On a cable reel a carriage travels along a screw and a parallel rod, and lays the cable turn by turn. This is its body. Datum: the screw's axis.

- Screw nut: 38 across and 50 long, with a flange on one face held by two M6 bolts 50 apart, level with the axis.
- Rod: 20, its axis 62 above. It runs in two bushes, 26 outside and 25 long each.
- Roller head: a plate on top, 84 above the axis, on two M8 bolts 44 apart across the screw.
- A switch dog on one side, 32.5 from the axis: two M8 bolts, 34 above the axis and 26 apart along the screw.
- Cable pull 115 N, up to 110 above the top; up to 1.4 kN along the rod at the end stops, friction not counted.
- It must not bind. Sixty a year.

Binding is the risk: two bores 62 apart have to be parallel. So I make the body from one solid piece and bore both seats in one set-up. A welded body would pull them out of line.

The blank is S235 flat bar of 65 x 50, sawn to 110. Its 50 takes the nut's full length, and the two bushes end to end. Its 65 puts the dog's face 32.5 from the axis and leaves 13.5 beside the nut. It reaches 26 below the axis, which leaves 7 under the nut's bore.

The threads go where there is metal. The dog's holes, 34 up, enter between the two bores. The head's holes, 22 either side of the middle, pass the bush bore with 5 mm of wall. These four are M8 with 18 of thread, and the nut's two are M6 with 12. Bore edges are chamfered so that the bushes start straight.

The part in CadQuery (millimetres):

```python
"""Guide block."""

import cadquery as cq

LEAD_IN = 1
COVER_THREAD = 18
NUT_OD = 38
NUT_BOLTS = 50
NUT_THREAD = 12
ROD_UP = 62
BUSH_OD = 26
BLOCK_W, BLOCK_T, BLOCK_LOW, BLOCK_HIGH, HEAD_BOLTS = 65, 50, 26, 84, 44
DOG_UP = 34
DOG_BOLTS = 26
FLANGE_HEADS = {6: (1, 10, 6.6, 14.2, 1.1), 8: (1.25, 13, 8.1, 18, 1.2), 10: (1.5, 15, 9.2, 22.3, 1.5), 12: (1.75, 16, 11.5, 26.6, 1.8), 16: (2, 21, 14.4, 35, 2.4)}
PITCH = {4: 0.7, 5: 0.8, **{d: head[0] for d, head in FLANGE_HEADS.items()}}
RUN_OUT = 3  # pitches of drilled hole under a blind thread
X, Y, Z = cq.Vector(1, 0, 0), cq.Vector(0, 1, 0), cq.Vector(0, 0, 1)


def spot(origin, z, x):
    return cq.Location(cq.Plane(origin, xDir=x, normal=z))


def blind_tap(d, thread):
    """Half the section of a blind tapped hole that goes down from z = 0."""
    core, deep = (d - PITCH[d]) / 2, thread + RUN_OUT * PITCH[d]
    return [(0, 0), (d / 2, 0), (d / 2, -thread), (core, -thread), (core, -deep), (0, -deep - 0.6 * core)]


def tapped_hole(d, thread):
    return cq.Workplane("XZ").polyline(blind_tap(d, thread)).close().revolve(360, (0, 0), (0, 1)).val()


NUT_HOLES = [(side * NUT_BOLTS / 2, 0, -BLOCK_T / 2) for side in (1, -1)]
HEAD_HOLES = [(side * HEAD_BOLTS / 2, BLOCK_HIGH, 0) for side in (1, -1)]
DOG_HOLES = [(BLOCK_W / 2, DOG_UP, side * DOG_BOLTS / 2) for side in (1, -1)]

block = (
    cq.Workplane("XY")
    .workplane(offset=-BLOCK_T / 2)
    .moveTo(0, (BLOCK_HIGH - BLOCK_LOW) / 2)
    .rect(BLOCK_W, BLOCK_LOW + BLOCK_HIGH)
    .moveTo(0, 0)
    .circle(NUT_OD / 2)
    .moveTo(0, ROD_UP)
    .circle(BUSH_OD / 2)
    .extrude(BLOCK_T)
    .edges("%CIRCLE")
    .chamfer(LEAD_IN / 2)
)
for place in [spot(at, Y, X) for at in HEAD_HOLES] + [spot(at, X, Y) for at in DOG_HOLES]:
    block = block.cut(cq.Workplane(obj=tapped_hole(8, COVER_THREAD).moved(place)))
for place in [spot(at, -Z, X) for at in NUT_HOLES]:
    block = block.cut(cq.Workplane(obj=tapped_hole(6, NUT_THREAD).moved(place)))

result = block
```
